Two shells, split on the plane through the tube axes, form the push bar of a cleaning robot. Design the shell; we need 6,000 a year.

The bar joins two upright tubes of 19.05 mm diameter, 332 mm apart. Heights are from the top of the tubes' guides with the handle down. The tubes end at 30 mm. Each has a 4.2 mm hole running front to back, at 22 mm. The bar must not touch the guides, which are 31.75 mm across.

A pager, 46 mm wide, is pulled out upward near the middle, 21 mm behind the tubes' plane. In front, keep within 24 mm of that plane.

Worst load: a shove of 100 N, forward or back, in the middle of the bar. Hands hold it bare for half an hour at a time.

The shove bends the bar between its tubes: 100 × 332/4 = 8.3 N·m. The shells are only screwed together, so I count them as two separate channels. Each has a section modulus of about 376 mm³ and sees 11 MPa, which PC-ABS carries easily with 3 mm walls.

The closed bar measures 28 × 35 mm with 10 mm corners, for the hand, and it arches up in the middle. At 17.5 mm from the split plane it clears the pager by 3.5 mm.

Sockets of 19.15 mm take the tubes. One M4 screw passes through each tube's hole, and two more close the bar at 60 mm either side of the middle. Every screw seat is a hexagon that fits either a nut or a cap screw's head. Front and rear are therefore the same moulding, from one mould.

The part in FreeCAD (millimetres):

```python
"""Handle half. It lies on its split plane, z = 0; y is up, and the top of the tubes' guides is at y = 568."""

import math
import FreeCAD as App
import Part
from FreeCAD import Vector

UP, DOWN, REAR = Vector(0, 0, 1), Vector(0, 0, -1), Vector(0, 1, 0)
BOTH = (1, -1)
FAR = 700


def tan(degrees):
    return math.tan(math.radians(degrees))


def pairs(*points):
    """Each point and its twin across the middle."""
    return [(s * x, y) for x, y in points for s in BOTH]


WALL = 3
DRAFT = 1
CLEAR = {3: 3.4, 4: 4.5, 5: 5.5, 8: 8.5}
PIN_DRAFT = 0.6
GRIP_R = 9
HANDLE_X = 166
BAR_HALF, BAR_END_Z, BAR_CROWN, BAR_W, BAR_DEEP, BAR_SEAT = 200, 577, 620, 35, 28, 568
BAR_BOLTS, BAR_BOLT_SEAT = pairs((HANDLE_X, 590), (60, 616)), 12.5
TUBE_D = 19.05
TUBE_TOP = 598
SOCKET_GAP = 1.5

# The bar's centre line is an arc about BAR_CENTRE
BAR_RISE = BAR_CROWN - BAR_END_Z
BAR_R = (BAR_HALF**2 + BAR_RISE**2) / (2 * BAR_RISE)
BAR_CENTRE = Vector(0, BAR_CROWN - BAR_R, 0)
BAR_ANGLE = math.asin(BAR_HALF / BAR_R)


def pegs(z, d, h, draft):
    """A round boss raised at each bolt; it narrows by the draft."""
    return [Part.makeCone(d / 2, d / 2 - h * tan(draft), h, Vector(x, y, z), UP) for x, y in BAR_BOLTS]


def sockets(d, h):
    return [Part.makeCylinder(d / 2, h, Vector(s * HANDLE_X, BAR_SEAT + SOCKET_GAP, 0), REAR) for s in BOTH]


def hexagon(x, y, z, flat):
    """A hexagon with a corner on +x; flat is the distance from its centre to a side."""
    r = flat / math.cos(math.radians(30))
    corners = [Vector(x + r * math.cos(math.radians(60 * i)), y + r * math.sin(math.radians(60 * i)), z) for i in range(6)]
    return Part.makePolygon([*corners, corners[0]])


def half_bar(deep, wide, radius, wall=0):
    """One half of a bar of rounded section along the arc, or the room in it."""
    half, high, low = deep / 2 - wall, wide / 2 - wall, -1 if wall else 0
    r = radius - wall
    lean = math.radians(1.5)
    corner = half - high * tan(1.5)
    reach = r * tan(45 - 1.5 / 2)
    middle = math.radians(45 + 1.5 / 2)

    foot = (half - low * tan(1.5), low)
    side = (corner + reach * math.sin(lean), high - reach * math.cos(lean))
    bend = (corner - reach + r * math.cos(middle), high - r + r * math.sin(middle))
    top = (corner - reach, high)

    def right(p):
        return Vector(0, BAR_CROWN + p[0], p[1])

    def left(p):
        return Vector(0, BAR_CROWN - p[0], p[1])

    section = Part.Face(Part.Wire([
        Part.LineSegment(left(foot), left(side)).toShape(),
        Part.Arc(left(side), left(bend), left(top)).toShape(),
        Part.LineSegment(left(top), right(top)).toShape(),
        Part.Arc(right(top), right(bend), right(side)).toShape(),
        Part.LineSegment(right(side), right(foot)).toShape(),
        Part.LineSegment(right(foot), left(foot)).toShape(),
    ]))
    angle = math.degrees(BAR_ANGLE)
    section.rotate(BAR_CENTRE, UP, -angle)
    return section.revolve(BAR_CENTRE, UP, 2 * angle)


def handle_form(wall=0):
    form = half_bar(BAR_DEEP, BAR_W, GRIP_R + 1, wall)
    for side in (-1, 1):
        inward = Vector(-side * math.cos(BAR_ANGLE), math.sin(BAR_ANGLE), 0)
        origin = Vector(side * BAR_HALF, BAR_END_Z, 0) + inward * (wall + 0.5)
        keep = Part.makeBox(2 * FAR, 2 * FAR, 2 * FAR, Vector(-FAR, -FAR, 0))
        keep.Placement = App.Placement(origin, App.Rotation(UP, inward + DOWN * tan(6))) * keep.Placement
        form = form.common(keep).Solids[0]
        tip = max(form.Faces, key=lambda f: side * f.CenterOfMass.x)
        edges = sorted(tip.Edges, key=lambda e: e.CenterOfMass.z)[1:]
        form = form.makeFillet(8 - wall, edges)
    return form


part = handle_form().fuse(sockets(TUBE_D + 2 * WALL, 20 - SOCKET_GAP))
part = part.common(Part.makeBox(2 * FAR, 2 * FAR, FAR, Vector(-FAR, -FAR, 0))).removeSplitter()
part = part.cut(handle_form(WALL))
part = part.fuse(pegs(0, 9, BAR_BOLT_SEAT - 2, -DRAFT) + pegs(BAR_BOLT_SEAT - 2.5, 12.5, 6, -DRAFT)).removeSplitter()
part = part.cut(sockets(TUBE_D + 0.1, TUBE_TOP - BAR_SEAT - SOCKET_GAP + 0.3))
part = part.cut(pegs(0, CLEAR[4] + 0.2, BAR_W, PIN_DRAFT))
part = part.cut([
    Part.makeLoft([hexagon(x, y, BAR_BOLT_SEAT, 3.6), hexagon(x, y, BAR_BOLT_SEAT + 8, 3.6 + 8 * tan(DRAFT))], True, True)
    for x, y in BAR_BOLTS
])

result = part.removeSplitter()
Part.show(result)
```
